We need the left upper arm of a horse mouth speculum, 1,500 a year. It runs along the cheek from the upper bite plate to the hinge, and locks the lower arm through a toothed bar. Positions are (back, up) in mm from the plate pin, at the plane where the arms' tips meet.

- Plate: a 6 mm thick ear, mid-height 12 up, hooked round a 7.9 mm upright pin, with a round back of 11 mm radius about it. Inboard of the pin the back runs out to a heel, 15.8 mm back at the arm's inner face. The arm swings on the pin, 5° in and 15° out from straight, and 90° out to change the plate. In use the ear must not slide off rearward, and must roll 6° sideways. The pin also has to tie the arm's tip together.
- Hinge at (190.5, 13): a 7.9 mm shank through the lower arm's 6 mm thick end, which needs guiding sideways and a stop between 33° and 40° open. When shut, the heel of that end is a 5.5 mm radius about (191.7, 4.9).
- Toothed bar: 6 mm thick, about 36 mm deep over its teeth, fed in from behind. It hooks behind an edge at (211, −53) and pulls forward with 5.8 kN.
- A nose strap and a headpiece strap, each 19 × 2 mm.
- Bite: 1,900 N, 18 mm ahead of the pin.
- Washed and disinfected daily; no sharp outer edges against the cheek.

The bar has to pass right through this arm from front to back, while the hinge above it needs a slot that is closed behind. Investment casting gives the cored window and rounded outline together; 420 stainless at 40 HRC gives the strength.

The arm is 14 mm wide with R5 edges and arches back to a leg that carries the catch 66 mm below the hinge. The window is 7 mm wide with a round top, since the leg is most highly stressed there. Its sill slopes up to the catch, whose back is undercut 4° so that the pull draws the bar in.

An 80 mm saw cuts the 6.2 mm hinge slot, and the slot's curved floor is the opening stop. The fork's gap is 7 mm, flared by 0.8 mm at the sides of the outer prong for the roll. The middle of its root comes forward to 11.6 mm, 0.6 mm behind the ear. The gap's edges are chamfered by 0.5 mm on both faces, and polishing takes off the blunt corners that this leaves. Square edges would lie bare on the inner face, against the cheek, for 3 mm behind the heel with the arm straight and 8 mm at 15° out; on the outer face, for 10 mm behind the ear. Pin and hinge holes are countersunk on the entry side and tapped M6 × 0.5 in the far wall. Two 23 × 6 mm slots take the straps.

The model, in FreeCAD:

```python
"""Left upper arm."""

from math import cos, radians, tan
import FreeCAD as App
import Part
from FreeCAD import Vector

ARM_W, ARM_EDGE = 14, 5
HINGE = (190.5, 13)
CATCH = (211, -53)
FORK_TIP, FORK_H, FORK_MID, FORK_GAP, FORK_ROOT, FORK_EDGE = -7, 21.5, 12, 7, 19, 1
KEEPER_X, KEEPER_W, KEEPER_R = 11.6, 3, 1.5  # the middle of the fork's root comes forward and keeps a hook on its pin
FORK_FLARE = 0.8  # the outer prong falls away to both sides, so that an ear can roll 6 degrees in the fork
FORK_CHAMFER = 0.5  # on the gap's edges at both faces, which lie bare behind the ear and its heel
UPPER_OUTLINE = [(-9, -6, 5.5), (-9, FORK_H, 5.5), (8, FORK_H, 25), (62, 58.5, 62), (135, 47, 7), (146, 60.5, 7),
                 (179, 55.5, 7), (186, 42.5, 6), (210.5, 42, 7), (214, 9, 6), (207, 3, 9), (207.5, -20, 60),
                 (212.5, -45, 30), (212.5, -62, 5.5), (202, -62, 5.5), (170, 19, 12), (57, 41.5, 55), (29, 19, 22), (25.5, -6, 5.5)]
STRAP_SLOT, SLOT_EDGE = (23, 6), 1.5
NOSE_SLOT, HEAD_SLOT = ((163, 49.5), -9), ((203.5, 26), -84)
SLOT_W = 6.2
LEG_SAW_D, LEG_SAW_AT = 80, (164, -5)  # the hinge slot ends in the arc of its saw, which stops the lower arm's heel
WINDOW_W, WINDOW_L, WINDOW_TOP = 7, 35, -4  # the bar passes the leg through a cored window with a round top
SILL_ANGLE, SILL_R = 30, 0.5  # its sill slopes up to the catch, and is flat over the whole width of the bar
CATCH_LEAN = 4  # the back of the catch is undercut
BORE_D = 8
HEAD_D = 11
HEAD_LAND = 0.2
THREAD_D = 6
RUN_OUT_D = 6.5
RUN_OUT_L = 1
PIVOT_SCREW = (ARM_W, (ARM_W + SLOT_W) / 2)  # from the top of the head to the end, and to the shoulder
PLATE_PIN = (FORK_H, 16.5)  # it enters from the face on which the forks meet, and its end is dressed flush

X_AXIS, Z_AXIS = Vector(1, 0, 0), Vector(0, 0, 1)


def roundings(corners, z):
    """For each corner (x, y, radius): the start, the middle and the end of its arc."""
    points, arcs = [Vector(x, y, z) for x, y, _ in corners], []
    for k, (p, (_, _, radius)) in enumerate(zip(points, corners)):
        come, go = (p - points[k - 1]).normalize(), (points[(k + 1) % len(points)] - p).normalize()
        half_turn = come.getAngle(go) / 2
        reach = radius * tan(half_turn)
        middle = p + (go - come).normalize() * (radius * (1 / cos(half_turn) - 1))
        arcs.append((p - come * reach, middle, p + go * reach))
    return arcs


def outline(corners, z):
    """A closed wire at height z from corners (x, y, radius)."""
    arcs = roundings(corners, z)
    last = arcs[-1][2]
    edges = []
    for (start, middle, end), (_, _, radius) in zip(arcs, corners):
        edges.append(Part.LineSegment(last, start).toShape())
        if radius:
            edges.append(Part.Arc(start, middle, end).toShape())
        last = end
    return Part.Wire(edges)


def level_edges(shape):
    return [edge for edge in shape.Edges if edge.BoundBox.ZLength < 1e-3]


def slab(corners, width, edge):
    """An outline made thick about its plane, with rounded edges."""
    solid = Part.Face(outline(corners, -width / 2)).extrude(Vector(0, 0, width))
    return solid.makeFillet(edge, level_edges(solid))


def fork_gap():
    """The room between the prongs, opened out at both faces to chamfer its edges."""
    side, middle = (FORK_ROOT, FORK_FLARE, FORK_GAP / 2 - 0.1), (KEEPER_X, 0, KEEPER_R)
    face, cut = ARM_W / 2, FORK_CHAMFER
    step = cut / (face - KEEPER_W / 2)
    # the gap's own flanks, as far under the face as the chamfer goes and as far over it
    under, over = [[s + way * step * (s - m) for s, m in zip(side, middle)] for way in (-1, 1)]
    sections = []
    for z, (root, flare, corner), more in ((-face - cut, over, 2 * cut), (cut - face, under, 0), (-KEEPER_W / 2, middle, 0),
                                           (KEEPER_W / 2, middle, 0), (face - cut, under, 0), (face + cut, over, 2 * cut)):
        x, r = root + more, corner + more
        low, high = FORK_MID - FORK_GAP / 2 - more, FORK_MID + FORK_GAP / 2 + flare + more
        sections.append(outline([(-x, low, r), (x, low, r), (x, high, r), (-x, high, r)], z))
    return Part.makeLoft(sections, True, True)


def round_ended(length, width, height):
    """A bar along X with round ends, standing on the XY plane."""
    x, r = (length - width) / 2, width / 2
    wire = Part.Wire([
        Part.LineSegment(Vector(-x, r, 0), Vector(x, r, 0)).toShape(),
        Part.Arc(Vector(x, r, 0), Vector(x + r, 0, 0), Vector(x, -r, 0)).toShape(),
        Part.LineSegment(Vector(x, -r, 0), Vector(-x, -r, 0)).toShape(),
        Part.Arc(Vector(-x, -r, 0), Vector(-x - r, 0, 0), Vector(-x, r, 0)).toShape(),
    ])
    return Part.Face(wire).extrude(Vector(0, 0, height))


def strap_slot(at, angle):
    return (round_ended(*STRAP_SLOT, 2 * ARM_W)
            .rotated(Vector(), Z_AXIS, angle).translated(Vector(*at, -ARM_W)))


def arm_blank():
    """An arm with its strap slots and fork, before it becomes a left or a right one."""
    slots = strap_slot(*NOSE_SLOT).fuse(strap_slot(*HEAD_SLOT))

    arm = slab(UPPER_OUTLINE, ARM_W, ARM_EDGE).cut(slots)
    arm = arm.makeFillet(SLOT_EDGE, [edge for edge in level_edges(arm) if edge.distToShape(slots)[0] < 1e-3])

    arm = arm.cut(Part.makeBox(60, 10, 2 * ARM_W, Vector(-30, -10, -ARM_W)))  # the face on which the forks meet
    arm = arm.cut(Part.makeBox(10, 100, 2 * ARM_W, Vector(FORK_TIP - 10, -50, -ARM_W)))

    tip_face = min(arm.Faces, key=lambda face: face.CenterOfMass.x)
    meeting_face = min(arm.Faces, key=lambda face: (face.CenterOfMass - Vector(FORK_MID, 0, 0)).Length)
    arm = arm.makeFillet(FORK_EDGE, Part.makeCompound([tip_face, meeting_face]).Edges)
    return arm.cut(fork_gap())


def turned(profile):
    """A round solid from corners (radius, z)."""
    corners = [(0, profile[0][1]), *profile, (0, profile[-1][1]), (0, profile[0][1])]
    wire = Part.makePolygon([Vector(radius, 0, z) for radius, z in corners])
    return Part.Face(wire).revolve(Vector(), Z_AXIS, 360)


def screw_cut(end, shoulder):
    """Countersink, bore, run-out and thread."""
    sink, bore, run_out, tapped = HEAD_D / 2 + HEAD_LAND, BORE_D / 2, RUN_OUT_D / 2, THREAD_D / 2
    return turned([(sink + 1, 1), (bore, bore - sink), (bore, -shoulder), (run_out, -shoulder), (run_out, -shoulder - RUN_OUT_L),
                   (tapped, -shoulder - RUN_OUT_L), (tapped, -end - 1)])


def window():
    x, y = CATCH
    sill = [(x - WINDOW_L, y - WINDOW_L * tan(radians(SILL_ANGLE)), 0), (x, y, SILL_R),
            (x - 5 * tan(radians(CATCH_LEAN)), y - 5, 0), (x + 5, y - 5, 0)]
    core = slab(sill + [(x + 5, 5, 0), (x - WINDOW_L, 5, 0)], WINDOW_W, SILL_R)
    round_top = round_ended(2 * (WINDOW_TOP - y), WINDOW_W, 2 * WINDOW_L)
    # its length along Y, its height along X
    round_top.Placement = App.Placement(Vector(x - WINDOW_L, y, 0), App.Rotation(Vector(1, 1, 1), 120))
    return core.common(round_top)


def upper_blank():
    # the flat on which the teeth bear
    flat = (Part.makeBox(5, 40, ARM_W, Vector(0, -20, -ARM_W / 2))
            .rotated(Vector(), Z_AXIS, -CATCH_LEAN).translated(Vector(*CATCH, 0)))
    return arm_blank().cut(flat).cut(window())


result = (
    upper_blank()
    .cut(Part.makeCylinder(LEG_SAW_D / 2, SLOT_W, Vector(*LEG_SAW_AT, -SLOT_W / 2)))
    .cut(screw_cut(*PLATE_PIN).rotated(Vector(), X_AXIS, 90))
    .cut(screw_cut(*PIVOT_SCREW).translated(Vector(*HINGE, ARM_W / 2)))
    .removeSplitter()
)
Part.show(result)
```
